In an animatronic dinosaur's neck, this part carries the nodding head on a vertical 40 mm shaft that swings it from side to side. Taking that shaft's axis as datum, the nodding axis lies 150 mm ahead and runs in two pillow blocks centred 78 mm to each side. Each block has a base 167 mm long and 48 mm wide, with M12 bolts 127 mm apart fore and aft. Between the blocks the neck's side plates, 70 mm wide overall, reach down past this part from about 135 mm ahead of the datum. An upright 10 mm plate on the centreline props it from below between the shaft and 105 mm ahead. If the nodding drive stalls, one block can press down with 4.3 kN. Nuts could not be reached from below. The yearly need is six.

The part must bridge from one shaft to two blocks and leave the middle open, so it becomes a fork: a flat 12 mm plate of S235, laser cut and welded to the shaft.

The slot is 106 mm wide and starts 105 mm ahead of the shaft, which leaves 18 mm beside each neck plate. The arms outside it are 52 mm wide, just more than the blocks' bases, and end 240 mm ahead.

A stalled drive bends the arm under the loaded block, at the slot's root, with 4,300 N × 45 mm = 194 N m. On 52 x 12 mm that is 194,000 / 1,248 = 155 MPa, below the 235 MPa yield.

The four bolt holes are tapped M12 in the plate itself. Its 12 mm gives one diameter of thread, and no nuts are needed underneath. The shaft hole is 40.3 mm, so the plate slides to its place before welding.

The model, in CadQuery:

```python
"""Yoke table."""

import cadquery as cq

UCP207_BOLTS = 127  # between centres
UCP207_BOLT = 12
UCF208_BORE = 40

THICK_PLATE = 12
WELD_PLAY = 0.3
LIFT_X = 150
SWING_D = UCF208_BORE
LIFT_BEARING_Y = 78

half = ((-40, 45, 20), (55, 105, 15), (240, 105, 8), (240, 53, 8), (105, 53, 10))
corners = (*half, *((x, -y, r) for x, y, r in half[::-1]))

# A laser-cut plate on z = 0
plate = cq.Workplane("XY").polyline([(x, y) for x, y, _ in corners]).close().extrude(THICK_PLATE)
for x, y, radius in corners:
    plate = plate.edges("|Z").edges(cq.selectors.NearestToPointSelector((x, y, THICK_PLATE / 2))).fillet(radius)

result = (
    plate.faces(">Z")
    .workplane(origin=(0, 0, 0))
    .hole(SWING_D + WELD_PLAY)
    .faces(">Z")
    .workplane(origin=(LIFT_X, 0, 0))
    .rarray(UCP207_BOLTS, 2 * LIFT_BEARING_Y, 2, 2)
    .hole(UCP207_BOLT)
)
```
